- Cube head of a speaker figure, holding its sound and electronics; 100,000 a year.
- Datum: middle of the underside; x to the figure's left, y rearward, z up, mm. Room 70 wide, 45 deep, 55 high.
- Neck: two tongues, together 3 thick, 20 wide, 7.5 high, at y 0; 2 mm screws from behind at x ±6.5, z 4.8.
- Motor plug, 4.6 x 3.4 with room, rises at x -13.3, y -5.6.
- Flush end panels, 1.5 thick. Front: four 3 mm hooks at x ±12.8, catching at y -11.2 by floor and roof. Rear: bosses to y 11.5 at x ±13, z 6.2 and 38; 1.7 mm screws driven from the front.
- Loudspeaker on the rear panel: axis z 22.1, magnet 21 across, back at y 0; needs a closed chamber. Its plug, 4.6 x 3.4 with room, goes forward to the board at x 20, z 29.5.
- Cell 37 x 25 x 5, taped.
- Board: back at y -11; 1.7 mm screws at x -17.4, z 38 and x 17.4, z 7; 2 mm pilots at x 17.4, z 38 and x -17.4, z 7.
- Right side, y -13.2, z 22.5: Micro-B port, buttons 9.75 above and below, lamp 5.7 below.
- 100 N on top.

Two rooms are needed, a closed one for the loudspeaker and an open one for cell and board. A bulkhead across the middle makes both, and also carries every screw. Shell and bulkhead are one ABS injection moulding, 50 wide, 45 high and 40.5 deep.

Core and cavity meet at the bulkhead. Top and sides taper 1° to the back for release, while the underside stays level to sit on the neck. One slide forms the whole underside with its holes, because a level face has no draft. Two blades on it reach 43 mm up through the hooks' windows and form the notches in the roof's lugs, so it must be out before the core is drawn. Another slide forms the control strip.

Walls are 1.5 mm at both ends; in the loudspeaker's room the drafts thicken top and sides to 2.1 at the bulkhead. The bulkhead is 1.3, so the outside sinks less over it. That is still 87 % of 1.5, where ABS wants about 60 %, or 0.9, so a faint line can show; a fine matt texture in the mould makes it hard to see. Its front carries two screw bosses and two pilot posts for the board, and the bosses that clamp the neck's tongues.

Behind it a cup holds the magnet sideways, and crossed ribs inside bear on its back. Four wells run back to the rear panel's bosses, so those screws are driven from inside and stay hidden. The loudspeaker's plug passes the bulkhead through a hole, which must then be filled with hot-melt glue round the leads, or the chamber isn't closed.

The lower face hooks catch in windows in the floor, the upper ones on low lugs under the roof.

CAD program (CadQuery, mm):

```python
"""Head shell."""

import math
import cadquery as cq


def tan(degrees):
    return math.tan(math.radians(degrees))


DRAFT, FINE_DRAFT = 1, 0.6  # walls; posts, bores and ribs
LEAD_IN = 0.3
SIDES = (1, -1)
BIG_PILOT = 1.6
SMALL_PILOT = 1.35
SMALL_CLEAR = 1.9
BOSS_D = 4
HEAD_W, HEAD_H, HEAD_D, HEAD_R = 50, 45, 40.5, 7
HEAD_WALL = 1.5
RIM = 1
PANEL_T = 1.5
FACE_Y, BACK_Y = -HEAD_D / 2, HEAD_D / 2
HEAD_MID = HEAD_H / 2
HOOK_X = 12.8
HOOK_L = 7.5
HOOK_Z = 1.75
HOOK_PLAY = 0.1
HOOK_LAND = 0.4
HOOK_LEAD = 25
HOOK_RETURN = 60
HOOK_Y = FACE_Y + PANEL_T + HOOK_L
LUG_W, LUG_H, WINDOW_W, WINDOW_L = 2.2, 0.7, 3.3, 2.5  # the upper hooks catch on lugs, the lower in windows that the torso covers
TONGUE_W = 20
TONGUE_T = 1.5
NECK_SCREWS, NECK_BOSS_L = [(side * 6.5, 4.8) for side in SIDES], 5.4
BULKHEAD_REAR, BULKHEAD_T = -TONGUE_T, 1.3  # closes the loudspeaker's chamber; thinner than the walls, so that they sink less over it
BULKHEAD_FRONT = BULKHEAD_REAR - BULKHEAD_T
BULKHEAD_R, CUP_R = 0.4, 0.5  # inside corners at the head's walls, and at the magnet's cup and its ribs
PLUG_HOLE = (4.6, 3.4)  # passes a small plug
MOTOR_WAY = (-13.3, -5.6)  # x, y where the motor's leads rise into the head
SPEAKER_WAY = (20, HEAD_MID + 7)  # x, z where the loudspeaker's leads pass the bulkhead
STRIP_Y, STRIP_L, STRIP_W, STRIP_X = FACE_Y + 7, 26.5, 5.6, -24.4
BUTTON_D = 4.3
BUTTON_PITCH = 19.5
BUTTON_PLAY = 0.35
PORT_L, PORT_W = 8, 3  # USB 2.0 Micro-B opening
LAMP_Z, PINHOLE_D = -5.7, 1
SPEAKER_Z = (HEAD_H - HEAD_D * tan(DRAFT)) / 2
SPEAKER_H = 17
MAGNET_D = 21
LEDGE = 1
GASKET_T = 1
GASKET_SQUEEZE = 0.3
CUP_T, CUP_H, CUP_PLAY = 1.1, 4, 0.4  # a cup on the bulkhead holds the magnet sideways
GRILLE_SCREWS = [(side * 13, SPEAKER_Z + level * 15.9) for side in SIDES for level in SIDES]  # driven from the front, down four wells
WELL_D = 5.7
WELL_BORE = 3.8
WELL_FLOOR = 1.2
WELL_END = 11.5
SPEAKER_Y = BACK_Y - PANEL_T - LEDGE - GASKET_T + GASKET_SQUEEZE
BOARD_T = 1
USB_H = 2.5
BOARD_TOP = STRIP_Y + USB_H / 2
BOARD_Y = BOARD_TOP + BOARD_T
BOARD_POST_X, BOARD_POST_Z = 17.4, 15.5
BOARD_SCREWS = [(-BOARD_POST_X, BOARD_POST_Z), (BOARD_POST_X, -BOARD_POST_Z)]
BOARD_PILOTS = [(-x, z) for x, z in BOARD_SCREWS]  # the first lies in a hole, the second in a slot
PILOT_D = 2
PILOT_POST_D = 3.2
END_PLAY = 0.15
RIB_T = 1


def across(y):
    """The workplane at y, with x and z as its axes; a positive extrusion runs forward."""
    return cq.Workplane("XZ", origin=(0, y, 0))


def pins(places, d, y0, y1, draft=0):
    """Round pins along y at the places (x, z): d across at y0, narrowing by the draft on the way to y1."""
    length = abs(y1 - y0)
    way = cq.Vector(0, y1 - y0, 0)
    starts = [cq.Vector(x, y0, z) for x, z in places]
    if draft:
        return cq.Workplane().newObject([cq.Solid.makeCone(d / 2, d / 2 - length * tan(draft), length, start, way) for start in starts])
    return cq.Workplane().newObject([cq.Solid.makeCylinder(d / 2, length, start, way) for start in starts])


def mouths(places, d, y, way, size=LEAD_IN):
    """Lead-in cones for holes of diameter d that open at y and run the given way."""
    return pins(places, d + 2 * size, y, y + way * 1.5 * size, 45)


def pegs(places, d, y, length):
    """Pins that run forward from y, with a lead-in at their tips."""
    return across(y).pushPoints(places).circle(d / 2).extrude(length).faces("<Y").edges().chamfer(LEAD_IN)


def block(x0, x1, z0, z1, y0, y1, draft=FINE_DRAFT):
    """A rib along y: the rectangle given at y0, narrowing by the draft on the way to y1."""
    less = abs(y1 - y0) * tan(draft)
    width, height = abs(x1 - x0), abs(z1 - z0)
    return (
        cq.Workplane("XZ", origin=((x0 + x1) / 2, y0, (z0 + z1) / 2))
        .rect(width, height)
        .workplane(offset=y0 - y1)
        .rect(width - 2 * less, height - 2 * less)
        .loft(ruled=True)
    )


def lies_at(edge, y):
    """Whether the edge lies in the plane at y."""
    return all(abs(edge.positionAt(t).y - y) < 0.001 for t in (0, 0.5, 1))


def rounded(width, height, radius):
    return cq.Sketch().rect(width, height).vertices().fillet(radius)


def head_outline(y, inset=0):
    """The head's outline at y, less the inset. Top and sides taper to the back; the underside is level."""
    less = (y - FACE_Y) * tan(DRAFT)
    outline = rounded(HEAD_W - 2 * less - 2 * inset, HEAD_H - less - 2 * inset, HEAD_R - inset)
    return outline.moved(cq.Location((0, (HEAD_H - less) / 2, 0)))


def loft_between(y0, outline0, y1, outline1):
    return across(y0).placeSketch(outline0, outline1.moved(cq.Location((0, 0, y0 - y1)))).loft(ruled=True)


def head_room(y, inset, to, draft=DRAFT):
    """A room in the head: its outline at y less the inset, narrowing by the draft on the way to the other y."""
    return loft_between(y, head_outline(y, inset), to, head_outline(y, inset + abs(to - y) * tan(draft)))


def on_board(places):
    return [(x, HEAD_MID + z) for x, z in places]


def neck_holes():
    """The slot for the torso's tongues and the hole for the motor's plug, in the head's floor."""
    height = HEAD_WALL + BULKHEAD_R + 0.4
    slot = (
        cq.Workplane("XY", origin=(0, END_PLAY / 2, 0))
        .rect(TONGUE_W + 2 * END_PLAY, 2 * TONGUE_T + END_PLAY)
        .extrude(height)
    )
    plug = cq.Workplane("XY").pushPoints([MOTOR_WAY]).placeSketch(rounded(*PLUG_HOLE, 0.8)).extrude(height)
    return slot.union(plug)


def control_strip():
    """The recessed strip, with holes for two buttons, the port and the lamps."""
    floor = cq.Plane(origin=(STRIP_X, STRIP_Y, HEAD_MID), xDir=(0, 0, 1), normal=(1, 0, 0))
    strip = cq.Workplane(floor).slot2D(STRIP_L, STRIP_W).extrude(-HEAD_WALL)
    buttons = cq.Workplane(floor).rarray(BUTTON_PITCH, 1, 2, 1).circle((BUTTON_D + BUTTON_PLAY) / 2).extrude(HEAD_WALL)
    port = cq.Workplane(floor).placeSketch(rounded(PORT_L, PORT_W, 0.8)).extrude(HEAD_WALL)
    lamp = cq.Workplane(floor).pushPoints([(LAMP_Z, 0)]).circle(PINHOLE_D / 2).extrude(HEAD_WALL)
    return strip.union(buttons).union(port).union(lamp)


def at_hooks(corners, width):
    """A profile of (y, z) at both hooks."""
    part = cq.Workplane("YZ").polyline(corners).close().extrude(width / 2, both=True)
    return part.translate((HOOK_X, 0, 0)).union(part.translate((-HOOK_X, 0, 0)))


def hook_lugs():
    """Two low ribs under the roof, each with a gentle slope toward the face."""
    roof, crest, front = HEAD_H - RIM, HEAD_H - LUG_H - HOOK_Z + HOOK_PLAY, HOOK_Y - HOOK_LAND
    rear = crest - (BULKHEAD_FRONT - front) * tan(FINE_DRAFT)
    return at_hooks([(front - (roof - crest) / tan(HOOK_LEAD), roof), (front, crest), (BULKHEAD_FRONT, rear), (BULKHEAD_FRONT, roof)], LUG_W)


def hook_windows():
    """The windows in the floor, and straight over them the notches in the lugs."""
    front = HOOK_Y + HOOK_PLAY / tan(HOOK_RETURN)
    rear, roof = front + WINDOW_L, HEAD_H - HEAD_WALL - (front + WINDOW_L - FACE_Y) * tan(DRAFT)
    return at_hooks([(front, 0), (rear, 0), (rear, roof), (front, roof + WINDOW_L * tan(DRAFT))], WINDOW_W)


def make_head_shell():
    shell = (
        loft_between(FACE_Y, head_outline(FACE_Y), BACK_Y, head_outline(BACK_Y))
        .cut(head_room(FACE_Y, HEAD_WALL, BULKHEAD_FRONT))
        .cut(head_room(BACK_Y, HEAD_WALL, BULKHEAD_REAR, FINE_DRAFT))
    )
    shell = shell.edges().filter(lambda e: lies_at(e, BULKHEAD_FRONT) or lies_at(e, BULKHEAD_REAR)).fillet(BULKHEAD_R)
    for y, way in ((FACE_Y, 1), (BACK_Y, -1)):  # rebates for the two panels
        shell = shell.cut(head_room(y, RIM, y + way * PANEL_T))

    shell = shell.union(hook_lugs()).cut(hook_windows())

    # posts for the board: two take its screws, two end in its pilots
    screws, pilots = on_board(BOARD_SCREWS), on_board(BOARD_PILOTS)
    shell = (
        shell.union(pins(screws, BOSS_D, BULKHEAD_FRONT, BOARD_Y, FINE_DRAFT))
        .cut(pins(screws, SMALL_PILOT + 0.05, BOARD_Y, BULKHEAD_FRONT - 1, FINE_DRAFT))
        .cut(mouths(screws, SMALL_PILOT + 0.05, BOARD_Y, 1))
        .union(pins(pilots, PILOT_POST_D, BULKHEAD_FRONT, BOARD_Y, FINE_DRAFT))
        .union(pegs(pilots, PILOT_D, BOARD_Y, BOARD_T))
    )

    # wells for the grille panel's screws
    shell = (
        shell.union(pins(GRILLE_SCREWS, WELL_D, BULKHEAD_REAR, WELL_END, FINE_DRAFT))
        .cut(pins(GRILLE_SCREWS, WELL_BORE, BULKHEAD_FRONT, WELL_END - WELL_FLOOR, FINE_DRAFT))
        .cut(mouths(GRILLE_SCREWS, WELL_BORE, BULKHEAD_FRONT, 1))
        .cut(pins(GRILLE_SCREWS, SMALL_CLEAR, WELL_END - WELL_FLOOR, WELL_END))
    )

    # the neck: a slot for the torso's tongues, and bosses for the screws that clamp them to the bulkhead
    boss_end = BULKHEAD_FRONT - NECK_BOSS_L
    shell = shell.union(pins(NECK_SCREWS, BOSS_D, BULKHEAD_FRONT, boss_end, FINE_DRAFT))
    for x, z in NECK_SCREWS:
        shell = shell.union(block(x - RIB_T / 2, x + RIB_T / 2, 1, z, BULKHEAD_FRONT, boss_end))
    shell = (
        shell.cut(pins(NECK_SCREWS, BIG_PILOT, BULKHEAD_REAR, boss_end + 0.9, FINE_DRAFT))
        .cut(mouths(NECK_SCREWS, BIG_PILOT, BULKHEAD_REAR, -1))
        .cut(neck_holes())
    )

    # the loudspeaker's magnet stands in a cup, on crossed ribs that set its gasket's squeeze
    centre, bore, magnet = [(0, SPEAKER_Z)], MAGNET_D + CUP_PLAY, SPEAKER_Y - SPEAKER_H
    shell = (
        shell.union(pins(centre, bore + 2 * CUP_T + 0.2, BULKHEAD_REAR, magnet + CUP_H, FINE_DRAFT))
        .cut(pins(centre, bore, magnet + CUP_H, BULKHEAD_REAR, FINE_DRAFT))
        .cut(mouths(centre, bore, magnet + CUP_H, -1))
    )
    for wide, high in ((bore + CUP_T, RIB_T), (RIB_T, bore + CUP_T)):
        shell = shell.union(block(-wide / 2, wide / 2, SPEAKER_Z - high / 2, SPEAKER_Z + high / 2, BULKHEAD_REAR, magnet))

    def at_cup(edge):
        start = edge.positionAt(0)
        return lies_at(edge, BULKHEAD_REAR) and math.hypot(start.x, start.z - SPEAKER_Z) < bore / 2 + 2 * CUP_T

    shell = shell.edges().filter(at_cup).fillet(CUP_R)

    speaker_hole = (
        across(BULKHEAD_REAR)
        .pushPoints([SPEAKER_WAY])
        .placeSketch(rounded(PLUG_HOLE[1], PLUG_HOLE[0], 0.8))
        .extrude(BULKHEAD_T)
    )
    return shell.cut(speaker_hole).cut(control_strip())


result = make_head_shell()
```
